Users pull a lamp's head into place by two lobes on its rim, and each lobe needs a surface that does not slip under oily fingers. The lobe has a recess 0.8 mm deep, curved about the lens axis between radii of 106.7 and 121.1 mm, and narrowing outward from about 77 to 64 mm in width. In its floor, which is 1.8 mm thick and open behind, are three 3 mm holes at a radius of 114 mm: one in the middle and one 10° to each side. Pushes reach 30 N, mostly toward or away from the lens. The part is wiped daily and must not peel off at the edges. 40,000 a year.

Skin oils and wiping work against glue, so the grip holds itself. It is one TPE moulding with three pegs on its back. The pegs are 3 mm thick with barbs 4 mm across; they are pulled through the holes and catch behind the 1.8 mm floor. Beyond the barb each peg tapers to 2.5 mm, to start easily, and runs on into a tail of that thickness, 12 mm long. A peg that ended in its taper, at 2 mm, could not be pulled: only its last 0.8 mm would be thinner than the hole, so it would stick with its tip still 1 mm short of the floor's back. The tail stands out more than 10 mm behind the floor when the taper meets the hole. It is pulled from there, and cut off at the end of the taper once the barb is through.

The pad fills the recess with 0.1 mm to spare all round, so the recess's walls, not the pegs alone, take the push, and little of the edge lies open to be picked up. It is 1.1 mm thick, which puts its surface 0.3 mm above the lobe.

Three ribs stand another 0.8 mm up. They follow the curve round the lens, across the direction in which the hand pushes. Their sides slope, so they leave the mould easily and wipe clean.

CAD program (CadQuery, mm):

```python
"""Grip."""

import cadquery as cq

WALL = 2.2
LOBE = [(88, -45.5), (130, -29.5), (130, 29.5), (88, 45.5)]
GRIP_R, GRIP_SUNK, BARB, GRIP_PEG_D, GRIP_PEGS = (106.8, 121), 0.8, 0.5, 3, [(114, -10), (114, 0), (114, 10)]  # pegs by radius and angle
TAIL_D, TAIL_LONG = 2.5, 12  # of each peg, thin enough to pass its hole


def turned(*profile):
    """The profile (r, z) revolved about z."""
    return cq.Workplane("XZ").polyline(profile).close().revolve(360, (0, 0, 0), (0, 1, 0))


(inner, outer), top, r, skin = GRIP_R, GRIP_SUNK + 0.3, GRIP_PEG_D / 2, 1.2 * WALL - GRIP_SUNK

grip_plan = (
    cq.Workplane("XY")
    .polyline(LOBE)
    .close()
    .offset2D(-2.4, "intersection")
    .extrude(3)
    .intersect(cq.Workplane("XY").circle(outer).circle(inner).extrude(3))
    .edges("|Z")
    .fillet(2.5 - 2.4 / 2)
)

ribs = [(inner + (outer - inner) * (k + f) / 3, top + high) for k in range(3) for f, high in ((0.1, 0), (0.3, 0.8), (0.7, 0.8), (0.9, 0))]
grip = turned((inner - 1, 0), (inner - 1, top), *ribs, (outer + 1, top), (outer + 1, 0)).intersect(grip_plan)

# barbed pegs, with tails that pull them through the shell and are then cut off
tip = -skin - 2
peg = turned((0, 0), (r, 0), (r, -skin), (r + BARB, -skin), (r + BARB, -skin - 0.4), (TAIL_D / 2, tip), (TAIL_D / 2, tip - TAIL_LONG), (0, tip - TAIL_LONG))
for radius, angle in GRIP_PEGS:
    grip = grip.union(peg.translate((radius, 0, 0)).rotate((0, 0, 0), (0, 0, 1), angle))

result = grip
```
